Each wheel of our drive unit turns on a fixed axle that sticks out of a cross tube. Distances are from the tube's mouth, positive outward, in mm.

- Tube: 70 bore, 87 deep. An M12 screw enters from below at −59; its tip reaches radius 30. The axle may go in at any angle.
- Wheel: load centre at 106.
- Two tapered roller bearings, 60 bore, cones 22 wide. The inner cone's back face is at 71, the outer one's at 149. The outer cone must slide, to set the play.
- Shaft seal for 80, from 59 to 69.
- Locknut M60 × 2 and tab washer, 12.5 thick together, outside the outer cone. The washer's inner tab is 7.8 wide.
- Hub cap: closed at 172.

The wheel pushes up with 31 kN, rarely 62 kN. 400 a year.

The greatest moment is at the tube's mouth: 30.8 kN × 106 mm = 3.3 kN·m. In the 70 mm plug that is 97 MPa, and 194 MPa in the rare case. Pre-tempered 42CrMo4 has strength to spare, but a fatigue crack would start in a sharp inside corner there. This corner therefore has a radius of 0.8 mm, which clears the 1 mm chamfer in the tube's mouth. Its fatigue life should still be tested.

The plug is 85 mm long and 0.06 mm oversize for a press fit. An 80 mm collar stops it at the tube and also serves as the seal's running surface. The screw stands in a groove that runs all round, 14 mm wide with a 58 mm floor, so the axle needs no set angle.

The bearing seats are ground 0.02 mm under 60, so that the nut can move the outer cone. Between them the shaft is relieved by 1 mm. The thread ends at 165 mm, 7 mm short of the cap, and a slot along it takes the washer's tab.

Seats and seal surface are ground between centres. Each end has a centre hole of 60° for this, with a 6.3 mm pilot.

CAD program (CadQuery, mm):

```python
"""Stub axle. Pressed into the axle tube at any angle: the tube's screw stands in a groove that runs all round. M60 x 2 for the locknut.
z runs outward from the wheel's inner face, which is 56 mm outside the tube's mouth."""

import cadquery as cq
from math import hypot

PRESS = 0.06  # H7/t6
CONE_SLIP = 0.02
BREAK = 0.5
FRAME_X = 169  # inner face of a side plate
SIDE_T = 25
WHEEL_X = 250
BEARING_BORE = 60
CONE_W = 22
INNER_BEARING_Z = 15
OUTER_BEARING_Z = 93
SEAL_BORE = 80
TAB_SLOT_W, TAB_SLOT_FLOOR = 8, 26.5
AXLE_PLUG_D, AXLE_PLUG_L, AXLE_SHOULDER_D, AXLE_END, AXLE_SCREW_X = 70, 85, 70, 109, 135
AXLE_STAND = WHEEL_X - FRAME_X - SIDE_T  # from the tube's mouth to the wheel
AXLE_GROOVE_W = 14
AXLE_GROOVE_D = 58
AXLE_CORNER_R = 0.8  # between plug and collar, against fatigue; it clears the 1 mm chamfer in the tube's mouth
CENTRE_D, CENTRE_MOUTH_D, CENTRE_DEPTH = 6.3, 13.2, 12  # DIN 332 A, for grinding


def chamfered(corners):
    """Plain points from (r, z) corners; a third number is that corner's chamfer."""
    points = []
    for i, (r, z, *size) in enumerate(corners):
        for other in (corners[i - 1], corners[(i + 1) % len(corners)]) if size else ():
            share = size[0] / hypot(other[0] - r, other[1] - z)
            points.append((r + (other[0] - r) * share, z + (other[1] - z) * share))
        if not size:
            points.append((r, z))
    return points


AXLE_THREAD_FROM = OUTER_BEARING_Z + 1
AXLE_THREAD_PITCH = 2
AXLE_RELIEF, AXLE_RELIEF_D = (AXLE_THREAD_FROM - 2 * AXLE_THREAD_PITCH, AXLE_THREAD_FROM), 57
AXLE_NECK = (INNER_BEARING_Z + CONE_W + 1, OUTER_BEARING_Z - CONE_W - 2)
AXLE_GROOVE_Z = AXLE_SCREW_X - WHEEL_X - AXLE_GROOVE_W / 2
TAB_SLOT_FROM = OUTER_BEARING_Z - 6


def stub_axle_profile():
    plug, seat, land = (AXLE_PLUG_D + PRESS) / 2, (BEARING_BORE - CONE_SLIP) / 2, INNER_BEARING_Z - 1
    neck, (n0, n1), (r0, r1) = BEARING_BORE / 2 - 0.5, AXLE_NECK, AXLE_RELIEF
    return [(0, -AXLE_STAND - AXLE_PLUG_L), (plug, -AXLE_STAND - AXLE_PLUG_L, 2), (plug, -AXLE_STAND), (SEAL_BORE / 2, -AXLE_STAND, BREAK), (SEAL_BORE / 2, land, 1.5),
            (AXLE_SHOULDER_D / 2, land), (AXLE_SHOULDER_D / 2, INNER_BEARING_Z), (seat, INNER_BEARING_Z), (seat, n0), (neck, n0 + 2), (neck, n1 - 2), (seat, n1), (seat, r0),
            (AXLE_RELIEF_D / 2, r0), (AXLE_RELIEF_D / 2, r1), (BEARING_BORE / 2, r1), (BEARING_BORE / 2, AXLE_END, 1.5), (0, AXLE_END)]


def stub_axle_section():
    points = chamfered(stub_axle_profile())
    return (
        cq.Sketch()
        .polygon(points + points[:1])
        .vertices(cq.selectors.NearestToPointSelector((AXLE_PLUG_D / 2, -AXLE_STAND, 0)))
        .fillet(AXLE_CORNER_R)
        .reset()
    )


groove = (
    cq.Workplane("XY", origin=(0, 0, AXLE_GROOVE_Z))
    .circle(SEAL_BORE / 2)
    .circle(AXLE_GROOVE_D / 2)
    .extrude(AXLE_GROOVE_W)
)

tab_slot = (
    cq.Workplane("XZ", origin=(0, -TAB_SLOT_FLOOR, AXLE_END))
    .slot2D(2 * (AXLE_END - TAB_SLOT_FROM), TAB_SLOT_W, 90)
    .extrude(5)
)

axle = (
    cq.Workplane("XZ")
    .placeSketch(stub_axle_section())
    .revolve(360, (0, 0, 0), (0, 1, 0))
    .cut(groove)
    .cut(tab_slot)
)
for end in (">Z", "<Z"):
    axle = (
        axle.faces(end)
        .workplane(origin=(0, 0, 0))
        .cskHole(CENTRE_D, CENTRE_MOUTH_D, 60, depth=CENTRE_DEPTH)
    )

result = axle
```
